A small servo's last gear turns an arm with up to 4.41 N m under a 220 N side pull. On its axis, with z up from the gear deck, a 6×13×3.5 mm bearing stands on a fixed spigot at z 0.3 and a 6×12×3 mm bearing sits in the cover at z 9; a sealing ring, 5 mm bore and 0.6 mm cord, must run in a fixed 6.3 mm hole at about z 12.7, and arms with a 25-tooth, 5.9 mm spline and M3 screw fit below z 17.5. It is driven 3:1 by an 11-tooth pinion (module 0.5, 25°, shift +0.4, tip 6.8 mm) at 11 mm, z 1.8 to 6.6, in a room 17.48 mm wide; a 14.9 mm wheel turns on the pinion's axis from z 6.6 to 8.8. A 1.55 mm sensor blade reaches z 5.8, and fixed blocks 6.1 mm out, their faces 1.5 mm behind the axis, from z 6.6, must end travel at ±90°; 5,000 yearly.

Ratio and centre distance give 33 teeth of module 0.5. A shift of −0.4 matches the pinion, and the 17.1 mm tip circle just fits the room.

The part is one piece of stainless steel 420: turned, milled, hobbed, splined, hardened, then ground where the bearings fit. One piece leaves no joint between wheel, stop and spline.

The lower bearing sits in a pocket inside the gear, close under the tooth load. Its outer ring turns under the load, so it is pressed in by 0.01 mm; about 0.9 mm of steel remains under the teeth. The upper journal is 5.99 mm, for a slide fit.

Above the wheel the shaft is 6.7 mm, which clears the neighbouring wheel by 0.2 mm. A 3 mm wide lug grows from it as the stop. The ring's groove, 5.25 mm, also lets the spline run out. With the M3 hole inside, it sees about 175 MPa of shear at stall. The 1.5 mm drive slot grips the springy blade without play.

CAD program (CadQuery, mm):

```python
"""Output gear."""

import cadquery as cq
from math import acos, cos, pi, radians, sin, tan

LEAD_IN = 0.3  # chamfer at the mouth of each seat
LOADED_BACKLASH = 0.012
OUTPUT_MODULE, OUTPUT_TEETH, OUTPUT_SHIFT, OUTPUT_TIP_D, OUTPUT_PRESSURE_ANGLE = 0.5, 33, -0.4, 17.1, 25
OUTPUT_Z, OUTPUT_W = 1.9, 4.5
WHEEL_3_Z, WHEEL_3_W = 6.6, 2.2
THRUST_H = 0.2
WHEEL_3_TOP = WHEEL_3_Z + WHEEL_3_W
STACK_TOP = WHEEL_3_TOP + THRUST_H
LUG_W, LUG_R, LUG_TOP, LUG_FILLET = 3, 7.4, WHEEL_3_TOP, 2.2
SPLINE_TEETH, SPLINE_D, SPLINE_ROOT_D, SPLINE_ANGLE = 25, 5.9, 5.3, 90
SPLINE_Z, SPLINE_TOP, SPLINE_CHAMFER, ARM_SCREW_D, ARM_SCREW_PITCH, ARM_SCREW_SINK_D = 13.1, 17.5, 0.5, 3, 0.5, 3.8
ARM_THREAD_DEPTH, ARM_DRILL_DEPTH = 6, 7.2
SHAFT_GROOVE_D = 5.25
SHAFT_GROOVE_W = 0.75
LOWER_BEARING_OD, LOWER_BEARING_W, LOWER_BEARING_OUTER_LAND = 13, 3.5, 11.1
UPPER_BEARING_BORE = 6
LOWER_BEARING_Z = 0.3
UPPER_BEARING_Z = STACK_TOP
BEARING_RELIEF_H = 0.2
BEARING_GRIP, BEARING_SLIP = 0.01, 0.01  # N6 for the ring that turns under the load, which has MC4 clearance
JOURNAL_D, POCKET_D = UPPER_BEARING_BORE - BEARING_SLIP, LOWER_BEARING_OD - BEARING_GRIP
HUB_D, SHAFT_D = 14.6, 6.7  # below and above the output wheel
DRIVE_SLOT_W, DRIVE_SLOT_L, DRIVE_SLOT_H = 1.5, 4.6, 2  # takes the potentiometer's blade
OUTPUT_TOP = OUTPUT_Z + OUTPUT_W
POCKET_TOP = LOWER_BEARING_Z + LOWER_BEARING_W
SHAFT_GROOVE_Z = SPLINE_Z - SHAFT_GROOVE_W


def stop_lug():
    """The output gear's collar, with the stop lug on +x."""
    height = LUG_TOP - OUTPUT_TOP
    base = cq.Workplane("XY", origin=(0, 0, OUTPUT_TOP))
    lug = base.box(LUG_R, LUG_W, height, centered=(False, True, False))
    lug = lug.intersect(base.circle(LUG_R).extrude(height))
    collar = base.circle(SHAFT_D / 2).extrude(height)
    return collar.union(lug).edges("|Z").edges("<X").fillet(LUG_FILLET)


def polar(radius, angle):
    return radius * cos(angle), radius * sin(angle)


def gear_outline(plane, tip_d):
    """Involute teeth, one of them on +x."""
    pressure = radians(OUTPUT_PRESSURE_ANGLE)
    pitch_r, tip_r = OUTPUT_MODULE * OUTPUT_TEETH / 2, tip_d / 2
    base_r, root_r = pitch_r * cos(pressure), pitch_r - OUTPUT_MODULE * (1.25 - OUTPUT_SHIFT)
    thickness = OUTPUT_MODULE * (pi / 2 + 2 * OUTPUT_SHIFT * tan(pressure)) - LOADED_BACKLASH

    def half_tooth(radius):
        roll = acos(min(base_r / radius, 1))
        return thickness / (2 * pitch_r) + tan(pressure) - pressure - tan(roll) + roll

    radii = [root_r + (tip_r - root_r) * k / 5 for k in range(6)]
    step = 2 * pi / OUTPUT_TEETH
    outline = plane.moveTo(*polar(root_r, -half_tooth(root_r)))
    for middle in (k * step for k in range(OUTPUT_TEETH)):
        rising = [polar(r, middle - half_tooth(r)) for r in radii]
        falling = [polar(r, middle + half_tooth(r)) for r in reversed(radii)]
        outline = (
            outline.spline(rising[1:], includeCurrent=True)
            .threePointArc(polar(tip_r, middle), falling[0])
            .spline(falling[1:], includeCurrent=True)
            .threePointArc(polar(root_r, middle + step / 2), polar(root_r, middle + step - half_tooth(root_r)))
        )
    return outline.close()


def vee_outline(depth):
    """One vee of the spline, on +x, from its root outward."""
    half = depth * tan(radians(SPLINE_ANGLE / 2))
    return [(SPLINE_ROOT_D / 2 + depth, -half), (SPLINE_ROOT_D / 2, 0), (SPLINE_ROOT_D / 2 + depth, half)]


def turned(profile):
    """A solid of revolution about z, from the (diameter, z) corners of its section."""
    points = [(d / 2, z) for d, z in profile]
    return cq.Workplane("XZ").polyline(points).close().revolve(360, (0, 0, 0), (0, 1, 0))


def toothed(profile, bottom, top):
    """A turned blank, hobbed between two heights."""
    plane = cq.Workplane("XY", origin=(0, 0, bottom))
    teeth = gear_outline(plane, OUTPUT_TIP_D + 0.02).extrude(top - bottom)
    hob = plane.circle(OUTPUT_TIP_D).extrude(top - bottom).cut(teeth)
    return turned(profile).cut(hob)


def output_profile():
    """The output gear's blank from its bearing pocket round to the spline's top."""
    relief_d, floor = LOWER_BEARING_OUTER_LAND, POCKET_TOP + BEARING_RELIEF_H
    return [
        (0, floor), (relief_d, floor), (relief_d, POCKET_TOP),
        (POCKET_D, POCKET_TOP), (POCKET_D, LOWER_BEARING_Z + LEAD_IN), (POCKET_D + 2 * LEAD_IN, LOWER_BEARING_Z),
        (HUB_D, LOWER_BEARING_Z), (HUB_D, OUTPUT_Z), (OUTPUT_TIP_D, OUTPUT_Z), (OUTPUT_TIP_D, OUTPUT_TOP),
        (SHAFT_D, OUTPUT_TOP), (SHAFT_D, UPPER_BEARING_Z), (JOURNAL_D, UPPER_BEARING_Z), (JOURNAL_D, SHAFT_GROOVE_Z),
        (SHAFT_GROOVE_D, SHAFT_GROOVE_Z), (SHAFT_GROOVE_D, SPLINE_Z), (SPLINE_D, SPLINE_Z),
        (SPLINE_D, SPLINE_TOP - SPLINE_CHAMFER), (SPLINE_D - 2 * SPLINE_CHAMFER, SPLINE_TOP), (0, SPLINE_TOP),
    ]


gear = toothed(output_profile(), OUTPUT_Z, OUTPUT_TOP)

# Stop lug and spline
gear = gear.union(stop_lug())
vee = (
    cq.Workplane("XY")
    .polyline(vee_outline((SPLINE_D - SPLINE_ROOT_D) / 2 + 0.02))
    .close()
    .extrude(SPLINE_TOP - SPLINE_Z)
    .val()
)
vees = (
    cq.Workplane("XY", origin=(0, 0, SPLINE_Z))
    .polarArray(0, 0, 360, SPLINE_TEETH)
    .eachpoint(lambda loc: vee.moved(loc), useLocalCoordinates=True)
)
gear = gear.cut(vees)

# M3 thread for the arm screw
gear = gear.faces(">Z").workplane(origin=(0, 0, 0)).cskHole(ARM_SCREW_D, ARM_SCREW_SINK_D, 90, depth=ARM_THREAD_DEPTH)
gear = gear.faces(">Z").workplane(origin=(0, 0, 0)).hole(ARM_SCREW_D - ARM_SCREW_PITCH, ARM_DRILL_DEPTH)

# Slot that turns the potentiometer
slot = (
    cq.Workplane("XY", origin=(0, 0, POCKET_TOP + BEARING_RELIEF_H))
    .slot2D(DRIVE_SLOT_L, DRIVE_SLOT_W)
    .extrude(DRIVE_SLOT_H)
)
result = gear.cut(slot)
```
